The rear bolt of a lift actuator on our mower needs something to screw into. It is an M8 x 65, put in from outside through 48 mm of plates and spacers, and it comes out of the inner face of a steel rail, through an 8.4 mm hole. That face is the datum. The place is cramped: a hub of 28 mm diameter stands 36 mm away, centre to centre, along most of the depth, and a swinging arm passes within 6 mm of the bolt's line from 60 mm onward. A spanner can't get in between, so the fitter has to hold the part from its far end, with fingers first and then pliers. The bolt takes the actuator's 1,500 N across itself; the part only has to keep it tight. Damp and shaking. 1,200 a year.

An ordinary nut would sit at the bottom of a narrow pocket. I make the nut long instead: a 16 mm round bar, 55 long, which brings its end out to where it can be held and stays 5 mm short of the arm. Round is enough for pliers, and beside the hub it leaves 14 mm for fingers.

The bolt stands 65 - 48 = 17 mm proud of the rail. The thread is 21 deep, so all 17 engage, about twice the bolt's diameter, and the bolt can't bottom before it is tight. The rest stays solid.

Free-cutting steel suits a part that is drilled, tapped and parted off the bar in one go. The seat keeps nearly the full 16 mm, with only a 0.5 chamfer, to spread the clamping force round the hole. It is blackened and oiled against rust. A plain thread can shake loose, so the bolt goes in with thread locker, after the oil has been cleaned out of the thread.

The model, in OpenSCAD:

```openscad
// Grip nut. It draws the actuator's rear bolt against the inner rail.

$fn = 96;
eps = 0.01;

PITCH = 1.25;  // ISO coarse thread, M8
PIN_D = 8;
GRIP_D = 16;
GRIP_L = 55;
GRIP_THREAD = 21;

// A blind tapped hole up from z = 0: the thread, the drilled hole beyond it and the drill's point.
module tapped_hole(d, deep) {
    core = (d - PITCH) / 2;
    floor_z = deep + 3 * PITCH;
    rotate_extrude()
        polygon([
            [0, -eps], [d / 2, -eps], [d / 2, deep], [core, deep],
            [core, floor_z], [0, floor_z + core * tan(20)]
        ]);
}

grip = GRIP_D / 2;

difference() {
    rotate_extrude()
        polygon([
            [0, 0], [grip - 0.5, 0], [grip, 0.5],
            [grip, GRIP_L - 1], [grip - 1, GRIP_L], [0, GRIP_L]
        ]);
    tapped_hole(PIN_D, GRIP_THREAD);
}
```
